Needed: the head of a robot's round cabin, framing a touch screen that leans toward the user at the rear.

Datum A: floor level on the cabin's axis, y rearward. Datum B: the leaning top plane, 940 high at y 35, falling 16.5 degrees rearward.
- Cabin below: radius 225, ending on a plane 884.4 high on the axis, falling 2.5 degrees rearward.
- Display body: 232 x 150 mm, centred in B, comes up from below.
- Cover ring: flat, radius 172, 2 mm thick, flush with B. Magnets under it, 8 mm across and 7 mm long, at (±80, ±94) in B, cling to steel.
- Display stand: M4 threads at the same four points, its face 16 mm below B.
- Service hatch in the front: half-width 113 at 880 high, 110 at 916, 70 at 975, its four upper corners rounded to 16 mm.
- People lean on it. No screws in view. 2,000 a year.

The cover ring can hide the screws, and the screws can hold the ring. Four wells under it reach down to the display stand, so a hand's weight goes into the stand and not into the rim. Their floors lie 13 mm below the top plane. A cap screw's 4 mm steel head then ends exactly where the 7 mm magnet begins.

The cap is moulded in ABS with a 3 mm wall and painted. The mould opens straight up while the top leans by 16.5 degrees. The wells and the ring's seat therefore flare by 21.5 degrees, which leaves 5 degrees of draft on their steepest side.

The underside of the ring's seat is 4.2 mm larger across than the seat itself, which keeps the wall 3 mm thick where the seat meets the rim. With only 0.6 mm the wall would thin to 1.4 mm all round, and a hand on the cone would bend it there.

A short band continues the cabin above a gap of 0.6 mm, and a cone rises from it to the top, 177 mm in radius. The creases are rounded to 4.5 mm. The display's opening is 236 x 154 mm, 2 mm free all round at its upper edge. It is cut straight down through the leaning floor, so at the underside the gap is 1.1 mm at the front and 3 mm at the rear. An edge parallel to the mould's travel would scrape along the steel, so this one widens downward by 1 degree, under 0.1 mm a side. The hatch has a gap of 0.6 mm.

The part in build123d (millimetres):

```python
"""Top cap."""

import math
from functools import cache
from build123d import *

WALL = 3
SEAM = 0.6
DRAFT = 1
BOND = 0.1
SHOULDER_Z, SHOULDER_R, SHOULDER_TILT = 895, 225, 3.5
CAP_BAND, CAP_SEAM_TILT = 10, 2.5
TOP_Y, TOP_Z, TOP_R, TOP_TILT = 35, 940, 177, 16.5
BEZEL_R, BEZEL_T = 172, 2
HATCH_FOOT, HATCH_KNEE, HATCH_HEAD = (113, 880), (110, 916), (70, 975)
HATCH_CORNER_R = 16
CLEAR = {3: 3.4, 4: 4.5, 5: 5.5, 6: 6.6, 8: 9, 10: 11}  # ISO 273, medium
WELL_X = 80
WELL_Y = 94
WELL_DEPTH = 16
DISPLAY_W = 232
DISPLAY_H = 150
SIDES = (-1, 1)
CORNERS = [(sx, sy) for sx in SIDES for sy in SIDES]


def slope(degrees):
    return math.tan(math.radians(degrees))


def four(x, y):
    return [(sx * x, sy * y) for sx, sy in CORNERS]


def across(y):
    """The upright plane at y: its axes are the product's X and Z, its normal points to -Y."""
    return Plane.XZ.offset(-y)


def leaning(z, degrees, y=0):
    return Plane(Pos(0, y, z) * Rot(-degrees, 0, 0))


TOP_PLANE = leaning(TOP_Z, TOP_TILT, TOP_Y)


def rounds(plane, spots, d, length, draft=0):
    """Round bosses or holes that stand on a plane; draft widens them."""
    way, far_d = plane.z_dir * math.copysign(1, length), d + 2 * abs(length) * slope(draft)
    seats = [Plane(plane.from_local_coords(spot), x_dir=plane.x_dir, z_dir=way) for spot in spots]
    return [Solid.make_cone(d / 2, far_d / 2, abs(length), seat) if draft else Solid.make_cylinder(d / 2, abs(length), seat) for seat in seats]


def holes(plane, spots, d, depth, draft=0):
    add(rounds(plane, spots, d, depth, draft), mode=Mode.SUBTRACT)


def drafted(outline, plane, length, draft, grow=0):
    """outline(grow) drawn from a plane over a length; draft widens it."""
    ends = ((plane, grow), (plane.offset(length), grow + abs(length) * slope(draft)))
    return Solid.make_loft([outline(g).face().outer_wire().moved(p.location) for p, g in ends], ruled=True)


def oblong(width, height, radius=None, at=(0, 0)):
    """A rounded rectangle, or without a radius a slot, as an outline that can grow."""
    def outline(grow):
        with BuildSketch() as sketch:
            with Locations(at):
                if radius:
                    RectangleRounded(width + 2 * grow, height + 2 * grow, radius + grow)
                else:
                    SlotOverall(width + 2 * grow, height + 2 * grow)
        return sketch.sketch
    return outline


@cache
def cap_body(inset):
    """A short band on the shoulder, then a cone up to the leaning top."""
    sections = ((SHOULDER_R - inset, leaning(SHOULDER_Z - CAP_BAND - 4 * bool(inset), CAP_SEAM_TILT)),
                (SHOULDER_R - inset - 0.3, leaning(SHOULDER_Z - 0.6 * inset, SHOULDER_TILT)),
                (TOP_R - 0.6 * inset, TOP_PLANE.offset(-inset)))
    body = Solid.make_loft([Wire.make_circle(r, plane) for r, plane in sections], ruled=True)
    creases = body.edges().filter_by(lambda edge: edge.is_closed).sort_by(SortBy.LENGTH)[:2]
    return body.fillet(4.5 - inset, creases)


def cap_seats(inset):
    """The bezel's seat, and four screw wells under the bezel"""
    lean = TOP_TILT + 5
    seat = rounds(TOP_PLANE.offset(-BEZEL_T - BOND - inset), [(0, 0)], 2 * BEZEL_R + SEAM + 1.4 * inset, 10, lean)[0]
    return seat + rounds(TOP_PLANE.offset(WALL - WELL_DEPTH - inset), four(WELL_X, WELL_Y), 11 + 1.4 * inset, WELL_DEPTH, lean)


def hatch_outline(grow):
    right = (HATCH_FOOT, HATCH_KNEE, HATCH_HEAD)
    with BuildSketch() as sketch:
        Polygon(*right, *[(-x, z) for x, z in reversed(right)], align=None)
        fillet(sketch.vertices().sort_by(Axis.Y)[2:], HATCH_CORNER_R)
        offset(amount=grow, kind=Kind.INTERSECTION)
    return sketch.sketch


def hatchway(grow):
    return drafted(hatch_outline, across(-124), 120, -DRAFT, grow + 1.3)


with BuildPart() as part:
    add(cap_body(0) - cap_seats(0))
    add(cap_body(WALL) - cap_seats(WALL), mode=Mode.SUBTRACT)
    add(hatchway(SEAM / 2), mode=Mode.SUBTRACT)
    # The display's opening runs straight down, along the mould's travel, and widens by the draft
    opening, seat = oblong(DISPLAY_W, DISPLAY_H, 2), TOP_PLANE.offset(-BEZEL_T).location
    ends = ((0, 2), (2 * WALL, 2 + 2 * WALL * slope(DRAFT) / TOP_PLANE.z_dir.Z))
    add(Solid.make_loft([opening(grow).face().outer_wire().moved(Pos(0, 0, -drop) * seat) for drop, grow in ends], ruled=True),
        mode=Mode.SUBTRACT)
    holes(TOP_PLANE.offset(WALL - WELL_DEPTH), four(WELL_X, WELL_Y), CLEAR[4], -WALL, TOP_TILT + 2)

result = part.part
```
